The side guarding of a milling machine stands about a metre outside its cast base. Four arms carry it.

Datum, in mm: x from the machine's middle, z from the ledge on the casting, y from the arm's centre line.
- The ledge is flat from x 706 to 940 and 300 wide, with two M16 threads at x 760, y ±47.
- The side skirt's inner face is at x 1,937.5. Two M8 screws come through it at y ±35, z 50.
- Load at the outer end: a quarter of 1,000 kg of guarding, and a setter of 100 kg.
- A levelling screw with a 55 mm nut stands under the arm at x 1,010 and must be reached from above with a socket.
- A cable crosses underneath at x 1,850 and needs tying.
- Room: a chip pan from z 130 up; a coolant tank rolls past 20 below the ledge.
- Wet with coolant. 160 a year.

Since a tank passes just below the ledge, all the arm's depth has to stand above it. The arm is a channel with its web down and its flanges up, 160 x 100 mm, laser-cut and bent from 8 mm S235 and powder coated. A third flange closes the outer end and takes the skirt's two screws.

The load is 350 kg, or 3.43 kN. The weakest section is at the 90 mm hole for the socket, 927 mm from the end. There the flanges' edges see 3,430 x 927 / 32,600 mm³ = 98 N/mm², against a yield of 235.

At the root the arm levers over the ledge's edge, 180 mm from the screws. They hold 3.43 x 998 / 180 = 19 kN between them, easy for two M16. They sit close beside the flanges, which bring the load. Their holes start only 4 mm from the bends, which would pull them oval, so these two are drilled after bending, not laser-cut.

Two small slots leave a bridge in the web for the cable tie.

The part in OpenSCAD (millimetres):

```openscad
// Outrigger arm, drawn upside down: z = 0 is the face that lies on the ledge,
// the flanges point to -z, and x runs outward from the arm's root.

$fn = 96;

eps = 0.1;

CLEARANCE_16 = 17.5;
FOOT_X = 1010;
HALF_W = 1940;
SHEET_T = 2.5;
INNER_HALF = HALF_W - SHEET_T;
ACCESS_D = 90;
AUGER_LANE_X = 1850;

ROOT_X = 720;  // the arm's root, from the middle of the machine
wide = 160;
high = 100;
t = 8;

length = INNER_HALF - ROOT_X;
radius = 1.5 * t;     // inside the bends
back = radius + t;    // from the flat to the outside of a flange
flat_length = length - back;
flat_half = wide / 2 - back;

function arc(r, from, to, steps = 24) =
    [for (i = [0:steps])
        let (a = from + (to - from) * i / steps)
        [r * cos(a), r * sin(a) - back]];

// Bend and flange, reaching into the flat by t
module bent_section() {
    polygon(concat(
        [[-t, 0]],
        arc(back, 90, 0),
        [[back, -high], [radius, -high]],
        arc(radius, 0, 90),
        [[-t, -t]]
    ));
}

module panel() {
    translate([0, -flat_half, -t])
        cube([flat_length, 2 * flat_half, t]);

    // side flanges
    for (side = [0, 1])
        mirror([0, side, 0])
            translate([0, flat_half, 0])
                rotate([90, 0, 90])
                    linear_extrude(flat_length)
                        bent_section();

    // end flange
    translate([flat_length, flat_half, 0])
        rotate([90, 0, 0])
            linear_extrude(2 * flat_half)
                bent_section();
}

// A slot on each side of the bridge
module tie_slots() {
    for (x = [-8.5, 8.5])
        translate([AUGER_LANE_X - ROOT_X + x, 0, -t - eps])
            linear_extrude(t + 2 * eps)
                offset(r = 1)
                    square([6 - 2, 10 - 2], center = true);
}

module plate_hole(d, x, y = 0) {
    translate([x, y, -t - eps])
        cylinder(d = d, h = t + 2 * eps);
}

difference() {
    panel();
    tie_slots();

    // for a socket on the levelling screw and its nut
    plate_hole(ACCESS_D, FOOT_X - ROOT_X);

    // root screws, beside the flanges; the arm bears on the casting's edge
    for (y = [-47, 47])
        plate_hole(CLEARANCE_16, 40, y);

    // tapped M8 holes for the end screws
    for (y = [-35, 35])
        translate([length - t - eps, y, -50])
            rotate([0, 90, 0])
                cylinder(d = 8, h = t + 2 * eps);
}
```
